Two strip brushes, one above the other, have to be held along each long side of a cable opening in a floor tile. Heights are measured down from this part's top, depths from its back, which lies against a plastic wall. The brushes have steel backs 6 mm wide and 5.55 mm deep, with legs that close by 11 degrees each, and are 207.5 mm long. The upper back is centred 7 mm down and points 3 degrees upward; the lower, centred 21 mm down, points 12 degrees upward. Their bristle packs are 3.2 mm thick at the root.

The top edge enters a groove 2 mm wide and 2 mm deep. Two 3.5 mm tapping screws come through the wall, 160 mm apart and 13.7 mm down, and reach 7 mm in. The wall is 34 mm high and 209 mm long, with an end wall at each end, and the cable opening begins 11 mm from it. A 30 mm cable bundle pulls with 100 N, static must drain from brush to wall, and worn brushes must be replaceable. 40,000 are made a year.

The section is constant along its length, so an aluminium extrusion in 6063-T6 fits. It is sawn to 200 mm, drilled and tumbled, and left bare so that charge can pass.

Each brush gets a channel shaped like its back, with 0.15 mm of play a side. Brushes slide in and out from the end while the rail is off the wall, as the end walls leave them only 0.75 mm at each end. The 3 mm mouth nips the 3.2 mm pack, which aims the bristles and stops rattle.

The channel walls are 1.2 mm at their thinnest, 5.65 mm behind the lip. With 100 N spread over 30 mm, the stress there is 6 × 100 × 5.65 / (30 × 1.2²) = 78 MPa, under half of yield.

The back plate is 1.6 mm thick to enter the groove. That is little more than one turn of thread, so a land between the channels thickens it to 4.5 mm for the screws.

The foot curls into an apron of 7 mm outside radius, over which cables turn. Jaw tips are rounded to 1 mm and stay about 2 mm behind the opening.

CAD program (OpenSCAD, mm):

```openscad
// Rail.

$fn = 96;
eps = 0.01;

RAIL_L = 200;
RAIL_H = 33.5;
RAIL_BACK = 1.6;
RAIL_R = 0.4;
JAW_T = 1.2;
JAW_L = 7;
JAW_R = 1;
MOUTH = 3; // the lips nip the filaments, which aims the row
SLOT_PLAY = 0.15; // a side: the backbones slide in from the end, and out again for renewal
CHANNELS = [[7, 3], [21, 12]]; // upper and lower: drop, degrees upward
APRON_R = 7;
APRON_ARC = 70; // cables turn over this floor of the lowest channel, which takes an optional vane
LAND_T = 4.5;
LAND_H = 6; // thicker back between the brushes, for the screws' thread
RAIL_SCREW_PITCH = 160;
RAIL_SCREW_DROP = 13.7;
RAIL_PILOT = 3;
STRIP_T = 0.6;
STRIP_R = 0.6;
BACKBONE_W = 6;
LEG = 4.2;
CRIMP = 11; // legs closed by CRIMP degrees

// The point at a radius and an angle from center.
function polar(center, radius, degrees) =
    center + radius * [cos(degrees), sin(degrees)];

// Points along an arc, both ends included.
function arc(center, radius, from, to) =
    let (steps = ceil($fn * abs(to - from) / 360))
    [for (i = [0:steps]) polar(center, radius, from + (to - from) * i / steps)];

// Profiles are drawn with y to the right and z up.

// The section of a backbone, set in by inset and closed across its mouth.
module channel(inset = 0, leg = LEG) {
    center = [STRIP_T + STRIP_R, BACKBONE_W / 2 - STRIP_T - STRIP_R];
    radius = STRIP_R + STRIP_T - inset;
    end = polar(center, radius, 90 - CRIMP);
    tip = polar(end, leg, -CRIMP);
    half = concat(arc(center, radius, 180, 90 - CRIMP), [tip]);
    polygon(concat(
        half,
        [for (i = [len(half) - 1:-1:0]) [half[i][0], -half[i][1]]]
    ));
}

// The back plate, whose foot curls up into the cable apron.
module back_plate() {
    center = [RAIL_BACK - RAIL_R, APRON_R - RAIL_H];
    inner = APRON_R - JAW_T;
    end = APRON_ARC - 90;
    lip = polar(center, APRON_R - JAW_T / 2, end);
    polygon(concat(
        arc([RAIL_R, -RAIL_R], RAIL_R, 90, 180),
        arc([RAIL_R, RAIL_R - RAIL_H], RAIL_R, 180, 270),
        arc(center, APRON_R, -90, end),
        arc(lip, JAW_T / 2, end, end + 180),
        arc(center, inner, end, -acos(RAIL_R / inner)),
        arc([RAIL_BACK - RAIL_R, -RAIL_R], RAIL_R, 0, 90)
    ));
}

module slot() {
    translate([SLOT_PLAY, 0])
        channel(-SLOT_PLAY, LEG + SLOT_PLAY);
}

module jaws() {
    width = BACKBONE_W + 2 * (SLOT_PLAY + JAW_T);
    translate([-JAW_T, -width / 2])
        square([JAW_T, width]);
    for (side = [0, 1])
        mirror([0, side])
            hull() {
                translate([-JAW_T, MOUTH / 2])
                    square([JAW_T, (width - MOUTH) / 2]);
                for (z = [MOUTH / 2 + JAW_R, width / 2 - JAW_R])
                    translate([JAW_L - JAW_R, z])
                        circle(r = JAW_R);
            }
}

module land() {
    translate([0, -RAIL_SCREW_DROP - LAND_H / 2])
        square([LAND_T, LAND_H]);
}

// Places a profile at the seat of a channel.
module seat(drop, tilt) {
    translate([RAIL_BACK, -drop])
        rotate(tilt)
            children();
}

// Two lipped brush channels on the back plate
module profile() {
    difference() {
        union() {
            back_plate();
            land();
            for (c = CHANNELS)
                seat(c[0], c[1]) jaws();
        }
        for (c = CHANNELS)
            seat(c[0], c[1]) slot();

        // The back is flat against the wall
        translate([-RAIL_BACK, -RAIL_H])
            square([RAIL_BACK, RAIL_H]);
    }
}

module pilots() {
    for (x = [-1, 1] * RAIL_SCREW_PITCH / 2)
        translate([x, -eps, -RAIL_SCREW_DROP])
            rotate([-90, 0, 0])
                cylinder(d = RAIL_PILOT, h = LAND_T + 2 * eps);
}

difference() {
    rotate([90, 0, 90])
        linear_extrude(height = RAIL_L, center = true)
            profile();
    pilots();
}
```
